The body of a robot's two-finger gripper: it bolts to a turning flange, holds the jaw motor and guides the crosshead that moves both fingers. One per robot, 40 a year, in dirt.

Datum: the flange's face and the roll axis.
- Flange: four M5 threads, 28 × 42 mm apart.
- Jaw motor behind the face: two M3 threads 22 mm apart; an 8 mm spindle runs forward.
- Fingers: 12 mm thick, turning on 8 × 28 mm pins, 38 mm either side of the axis and 48 mm ahead. Each opens by 34°.
- Crosshead: 36 mm wide and 12 mm thick. Shut, it lies from 27 to 55 mm ahead; to open, it travels 14 mm forward and must be stopped there.
- Its spine, 12.9 mm wide, 26 mm deep and 40 mm long, runs forward from the crosshead's rear face and must be guided. It brings 13 N m from the 15 kg payload.
- Spindle thrust: 4 kN, shared by the fingers.

The spindle should only push and pull, so the palm has to take the crosshead's 13 N m. It is milled from one block of 6061-T6: a 10 mm flange plate, and on it a block 100 × 28 mm that reaches 82 mm ahead.

A 12.8 mm slot for fingers and crosshead leaves two cheeks of 7.6 mm. It starts 20 mm ahead, which leaves room for the motor's screw heads behind the crosshead. A 13 mm slot through both cheeks guides the spine. Over 40 mm of length and 6.6 mm in each cheek, 13 N m presses with about 4 MPa. The surface is hard anodised, because aluminium would gall under the sliding bronze.

The pivot holes are reamed in line, 0.03 mm tight on the pins. Two more pins, 14.5 mm either side of the axis and 73 mm ahead, stop the crosshead at full open. The spine slot is open at the front, so the crosshead slides in from there.

CAD program (FreeCAD, mm):

```python
"""Palm."""

import FreeCAD as App
import Part
from FreeCAD import Vector
from math import asin, atan2, cos, degrees, dist, radians, sin


def polar(length, angle, start=(0, 0)):
    return (start[0] + length * cos(radians(angle)), start[1] + length * sin(radians(angle)))


def heading(a, b):
    return degrees(atan2(b[1] - a[1], b[0] - a[0]))


def corners(width, height, centre=(0, 0)):
    return [(centre[0] + i * width / 2, centre[1] + j * height / 2) for i in (-1, 1) for j in (-1, 1)]


SIDES = {1: "right", -1: "left"}
CLEAR = {3: 3.4, 4: 4.5, 5: 5.5, 6: 6.6, 8: 9, 10: 11}
DOWEL_GRIP = 0.03
PALM_HOLES = corners(28, 42)
FINGER_PIVOT = (38, 48)
FINGER_T = 12
FINGER_TAIL = 24
FINGER_SWING = 34
TAIL = polar(FINGER_TAIL, 180 + FINGER_SWING / 2)
JAW_TRAVEL = -2 * TAIL[1]
CROSSHEAD_L, PALM_L = 28, FINGER_PIVOT[1] + 34
SPINE_W = 13
SPINE_FROM = FINGER_PIVOT[1] + TAIL[1] - CROSSHEAD_L / 2
JAW_STOPS = [(s * 14.5, FINGER_PIVOT[1] + (JAW_TRAVEL + CROSSHEAD_L + 8) / 2 + 0.05) for s in SIDES]


def band(*discs):
    """The outline of a band drawn anticlockwise round discs (x, y, radius)."""
    runs = tangents(discs)
    edges = []
    for (x, y, r), (_, arrive, before), (leave, ahead, after) in zip(discs, runs[-1:] + runs[:-1], runs):
        middle = polar(r, before + (after - before) % 360 / 2, (x, y))
        edges.append(Part.Arc(Vector(*arrive, 0), Vector(*middle, 0), Vector(*leave, 0)).toShape())
        edges.append(Part.LineSegment(Vector(*leave, 0), Vector(*ahead, 0)).toShape())
    return Part.Face(Part.Wire(edges))


def tangents(discs):
    """From each disc to the next: start, end and the direction of the outward normal."""
    runs = []
    for a, b in zip(discs, [*discs[1:], discs[0]]):
        normal = heading(a, b) - 90 + degrees(asin((a[2] - b[2]) / dist(a[:2], b[:2])))
        runs.append((polar(a[2], normal, a), polar(b[2], normal, b), normal))
    return runs


def mirrored(points):
    """A right half, listed from bottom to top, and its left half."""
    return [*points, *((-p[0], *p[1:]) for p in reversed(points))]


x, z = FINGER_PIVOT
base = band(*mirrored([(14, -21, 8), (x + 8, -10, 4), (x + 8, 10, 4), (14, 21, 8)])).extrude(Vector(0, 0, 10))
block = band(*mirrored([(x + 8, -10, 4), (x + 8, 10, 4)])).extrude(Vector(0, 0, PALM_L))
palm = base.fuse(block).removeSplitter()

finger_slot = Part.makeBox(120, FINGER_T + 0.8, PALM_L - 20, Vector(-60, -FINGER_T / 2 - 0.4, 20))
spine_slot = band((0, SPINE_FROM, SPINE_W / 2), (0, PALM_L + 8, SPINE_W / 2)).extrude(Vector(0, 0, 28))
spine_slot.Placement = App.Placement(Vector(0, 14, 0), App.Rotation(Vector(1, 0, 0), 90))
palm = palm.cut(finger_slot).cut(spine_slot)

holes = [Part.makeCylinder(5, 20)]
holes += [Part.makeCylinder(CLEAR[3] / 2, 20, Vector(px, 0, 0)) for px in (-11, 11)]
holes += [Part.makeCylinder(CLEAR[5] / 2, 10, Vector(px, py, 0)) for px, py in PALM_HOLES]
holes += [
    Part.makeCylinder((8 - DOWEL_GRIP) / 2, 28, Vector(px, -14, pz), Vector(0, 1, 0))
    for px, pz in [(-x, z), (x, z), *JAW_STOPS]
]  # tight on ISO 2338 pins

result = palm.cut(holes).removeSplitter()
Part.show(result)
```
